Under a spraying drone hangs a valve housing, open at the bottom. Design what closes it, holds the valve and takes the hose's pull.

Datum: the housing's rim plane, z up, and its centreline; y runs forward.
- The rim is 92 mm wide, from y = -65 to 68, with a 1.4 mm wall. M3 threads sit at x = ±41, y = -60, 0 and 62, in bosses 8.4 mm across.
- An M6 eye bolt at y = -15 takes 52 N straight down.
- A rotary hose coupling, 14 mm across, hangs from the valve at y = 45 and ends at z = -3. The hose also tugs it sideways, which its bearing shouldn't feel.
- The valve's flat front is at y = 57, with two M3 threads at x = ±8, z = 50.
- Water that gets in must get out.
- Wet with moss-killing solution; 40 a year.

Plate, ribs, valve post and hose guide are one print in PA12, as a mould can't pay at 40 a year.

The plate is 2 mm thick and follows the rim. It would bend under the eye bolt, so 9 mm ribs cross it 10 mm to each side of the bolt. Over the 82 mm between the screws, these two ribs alone would see 52 x 82 / 4 / 54 = 20 MPa. A 20 mm pad spreads the load under the nut. The ribs end at x = ±36, just clear of the bosses.

The valve screws to a post 28 mm wide, 3 mm thick and 56 mm high, stiffened by a 6 mm flange at each edge. Round the coupling stands a collar with a 14.6 mm bore: 0.3 mm all round lets it turn, and a sideways tug lands on the collar.

A 3 mm hole near the rear edge drains the rear bay. With that hole alone, the other bays could hold water up to the ribs' 9 mm, and the lid would miss the need that water must get out. So eleven more 3 mm holes go through the plate, one for each pocket: at x = ±20, y = -15, as the pad parts the eye bolt's bay in two; at x = 20, y = 14 and 45; at x = 0 and ±24, y = 63; and at x = ±40, y = ±30.

CAD program (build123d, mm):

```python
"""Box lid."""

from functools import cache
from build123d import *

M3_FREE = 3.4
PRINT_PLAY = 0.6
G14_SEAL = (13.7, 20.6, 2)
BOX_Z = 58
BOX_X = 46
BOX_BACK = -65
BOX_FRONT = 68
BOX_WALL = 1.4
LID_T, LID_RIB = 2, 9
LID_SCREWS = [(x, y) for x in (-41, 41) for y in (-60, 0, 62)]
HOSE_Y = 45
EYE_Y = -15
LID_DRAINS = [(0, BOX_BACK + 8), (-20, EYE_Y), (20, EYE_Y), (20, 14), (20, HOSE_Y), (-24, 63), (0, 63), (24, 63),
              *[(x, y) for x in (-40, 40) for y in (-30, 30)]]  # one for each pocket that the ribs, pad, post and bosses part off
SWIVEL_HEX, COUPLING_D, COUPLING_L, VALVE_L, VALVE_W, VALVE_SCREW_X = 8, 14, 21, 44, 24, 8
COUPLING_END = BOX_Z - LID_T - 1  # sunk in the lid, so that the hose has room to turn above the ground
SWIVEL_Z = COUPLING_END + COUPLING_L
VALVE_Z = SWIVEL_Z + SWIVEL_HEX + G14_SEAL[2]
POST_T, POST_W, POST_RIB = 3, 28, 6  # the valve's post on the lid
MIN = Align.MIN
MID = Align.CENTER
UP = (MID, MID, MIN)
CUT = Mode.SUBTRACT


def facing(at, way):
    """A place whose z points the given way."""
    return Location(Plane(at, z_dir=way))


def rod(at, way, d, length, mode=Mode.ADD):
    with Locations(facing(at, way)):
        Cylinder(d / 2, length, align=UP, mode=mode)


def block(x0, x1, y0, y1, z0, z1, mode=Mode.ADD):
    with Locations((min(x0, x1), min(y0, y1), min(z0, z1))):
        Box(abs(x1 - x0), abs(y1 - y0), abs(z1 - z0), align=(MIN, MIN, MIN), mode=mode)


POST_Y, VALVE_SCREW_Z = HOSE_Y + VALVE_W / 2, VALVE_Z + VALVE_L / 2


@cache
def make_box_lid():
    """Its post carries the valve, and its collar takes the hose's side pull off the swivel."""
    top = VALVE_SCREW_Z - BOX_Z + 6
    with BuildPart() as lid:
        block(-BOX_X, BOX_X, BOX_BACK, BOX_FRONT, -LID_T, 0)
        fillet(lid.edges().filter_by(Axis.Z), 4)
        for y in (EYE_Y - 10, EYE_Y + 10, HOSE_Y - 13, HOSE_Y + 13):
            block(-BOX_X + 10, BOX_X - 10, y - 1, y + 1, 0, LID_RIB)
        for x in (-BOX_X + 11, BOX_X - 11):
            block(x - 1, x + 1, BOX_BACK + BOX_WALL + 0.3, BOX_FRONT - BOX_WALL - 0.3, 0, LID_RIB)
        block(-POST_W / 2, POST_W / 2, POST_Y, POST_Y + POST_T, 0, top)
        for side in (-1, 1):
            block(side * (POST_W / 2 - 1.5), side * POST_W / 2, POST_Y, POST_Y + POST_T + POST_RIB, 0, top)
            rod((side * VALVE_SCREW_X, POST_Y, VALVE_SCREW_Z - BOX_Z), (0, 1, 0), M3_FREE, POST_T, CUT)
        rod((0, EYE_Y, 0), (0, 0, 1), 20, 2)
        rod((0, HOSE_Y, 0), (0, 0, 1), COUPLING_D + 5, LID_RIB)
        for at, d in (((0, EYE_Y), 6.4), ((0, HOSE_Y), COUPLING_D + PRINT_PLAY), *((p, 3) for p in LID_DRAINS), *((p, M3_FREE) for p in LID_SCREWS)):
            rod((*at, -LID_T), (0, 0, 1), d, LID_T + LID_RIB, CUT)
    return lid.part


result = make_box_lid()
```
